- Task: the pivot bearing of a small two-wheel bogie under a tracked robot. Two bushes, one in each side plate, share a bogie's load.
- Bogie plate: 5 mm thick, hole 16 mm.
- Pin through the bush: 11.95 mm, steel.
- The suspension arm's inner face is 2.2 mm outside the bogie plate; the two must not rub.
- Movement: slow rocking, 18° each way.
- Load per bush: 0.74 kN when the robot's 300 kg stand on two bogies; allow 1.5 kN for a drop off a step.
- Mud and water get in, and nobody greases it on hire.
- Volume: 800 a year.

A 5 mm plate gives the pin little to bear on, so I add a flange and use its thickness too. The bore is then 7 mm long, 6.2 mm of it between the chamfers. At 1.5 kN the pressure is 1,500 / (12 × 6.2) = 20 MPa, which phosphor bronze takes at this slow rocking even when poorly greased.

The flange is 22 mm across and 2 mm thick. It fills the gap to the arm but for 0.2 mm, and so serves as the thrust washer between bogie and arm.

Outside, the bush is 0.04 mm larger than its 16 mm hole and is pressed in, with a 0.5 mm chamfer to start it. Seat and bore are turned in one set-up, so the pin stays square to the plate. The 12 mm bore starts with 0.05 mm of play on the pin, part of which the pressing takes up.

CAD program (build123d, mm):

```python
"""Bogie bush."""

import functools
from build123d import *

BOGIE_T = 5
SHIM_T = 2


def outline(*corners):
    """A polygon through corners (x, y) or (x, y, corner radius)."""
    turn = sum(a[0] * b[1] - b[0] * a[1] for a, b in zip(corners, corners[1:] + corners[:1]))
    with BuildSketch() as sketch:
        Polygon(*[c[:2] for c in corners[::1 if turn > 0 else -1]], align=None)
        for x, y, radius in (c for c in corners if len(c) == 3):
            fillet(sketch.vertices().sort_by_distance((x, y, 0))[0], radius)
    return sketch.sketch


def half_section(*corners):
    """Half the section of a round piece about Z, through corners (diameter, z) or (diameter, z, chamfer)."""
    spots, points = [Vector(c[0] / 2, c[1]) for c in corners], []
    for k, (corner, here) in enumerate(zip(corners, spots)):
        if len(corner) == 3:
            points += [here + (spots[n % len(spots)] - here).normalized() * corner[2] for n in (k - 1, k + 1)]
        else:
            points.append(here)
    return Plane.XZ * outline(*[(p.X, p.Y) for p in points])


@functools.cache
def flanged_bush(bore, seat, flange, length):
    """A bronze bush, 0.04 tight in its seat; its flange stands on z = 0."""
    with BuildPart() as part:
        revolve(half_section((bore, -length, 0.3), (seat + 0.04, -length, 0.5), (seat + 0.04, 0), (flange, 0),
                             (flange, SHIM_T, 0.3), (bore, SHIM_T, 0.5)))
    return part.part


result = flanged_bush(12, 16, 22, BOGIE_T)
```
